A robot finger's middle knuckle hangs between two thin aluminium ears. This piece sits on the outside of one ear and holds the bush that the hinge turns in.

Measured outward from the ear's inner face, on the hinge axis:
- The ear is 1.2 mm thick and 8.8 mm round. Its neck is 6.3 mm wide, with 1.6 mm fillets where it meets the round.
- The bush is 5.5 mm outside and 2.5 mm long, and starts at 1.25 mm with a chamfer 0.3 mm long. Its flange, 7.5 × 0.75 mm, ends at 3.75 mm and must lie below the surface.
- The link inside the ear moves, so nothing may stand past the ear's inner face.
- One side may have to take the whole hinge load of 115 N.
- The piece must not turn on the ear.
- Sweat and dust reach it.
- 1,200 a year.

An ear of 1.2 mm can't hold a bush, so the disc supplies the missing length. It is 11 mm across and 4.05 mm thick, turned from 303 stainless, which cuts well and stands some sweat.

A pocket 1.2 mm deep is milled into the inner side in the ear's own outline, with 0.02 mm all round for adhesive. The ear's round sits inside a skirt about 1.1 mm thick, and its neck leaves through a gap in that skirt. The neck keys the disc, so the bond doesn't carry the turning load alone. The skirt ends flush with the ear's inner face.

Behind the pocket a 5.5 mm bore holds the bush. Between the chamfers 1.15 mm of it bears: 115 / (5.5 × 1.15) = 18 MPa. A 7.6 mm counterbore, 1.05 mm deep, sinks the flange 0.3 mm under the face. A 0.3 mm chamfer leads the bush in. Four small dimples mark the face.

The model, in CadQuery:

```python
"""Disc 11."""

from math import sqrt
import cadquery as cq

BUSH_OUTER, BUSH_FLANGE_D = 5.5, 7.5
BUSH_L, BUSH_FLANGE, BUSH_SUNK = 2.5, 0.75, 0.3  # length, thickness of the flange, its depth under the disc's face
EAR = 1.2  # thickness of ears and side walls
LEAD_IN = 0.3  # chamfer of a seat
GLUE = 0.04
NECK_SHARE = 0.72
NECK_FILLET = 1.6

D, EAR_D, HALF = 11, 8.8, 5.5  # disc and ear diameters, half width over the ears

ear_in = HALF - EAR
face = HALF + 0.05 + BUSH_L + BUSH_SUNK
top = face - ear_in


def keyhole(reach, grow=0):
    """An ear with its neck, which leaves downward."""
    r, w, f = EAR_D / 2 + grow, NECK_SHARE * EAR_D / 2 + grow, NECK_FILLET - grow
    drop = sqrt((r + f) ** 2 - (w + f) ** 2)
    touch = ((w + f) * r / (r + f), -drop * r / (r + f))
    return (
        cq.Workplane("XY")
        .moveTo(*touch)
        .threePointArc((0, r), (-touch[0], touch[1]))
        .tangentArcPoint((-w, -drop), relative=False)
        .lineTo(-w, -reach)
        .lineTo(w, -reach)
        .lineTo(w, -drop)
        .tangentArcPoint(touch, relative=False)
        .close()
    )


# From the skirt's rim outward.
r, seat, room = D / 2, BUSH_OUTER / 2, BUSH_FLANGE_D / 2 + 0.05
floor = top - BUSH_SUNK - BUSH_FLANGE
disc = (
    cq.Workplane("XZ")
    .polyline([
        (seat, 0),
        (r - 0.15, 0),
        (r, 0.15),
        (r, top - 0.4),
        (r - 0.4, top),
        (room, top),
        (room, floor),
        (seat + LEAD_IN, floor),
        (seat, floor - LEAD_IN),
    ])
    .close()
    .revolve(360, (0, 0), (0, 1))
)

dimples = (
    cq.Workplane("XY")
    .workplane(offset=top - 0.5)
    .polarArray((r + room) / 2, 0, 360, 4)
    .circle(0.7 / 2)
    .extrude(0.5)
)

result = disc.cut(keyhole(D, GLUE / 2).extrude(EAR)).cut(dimples)
```
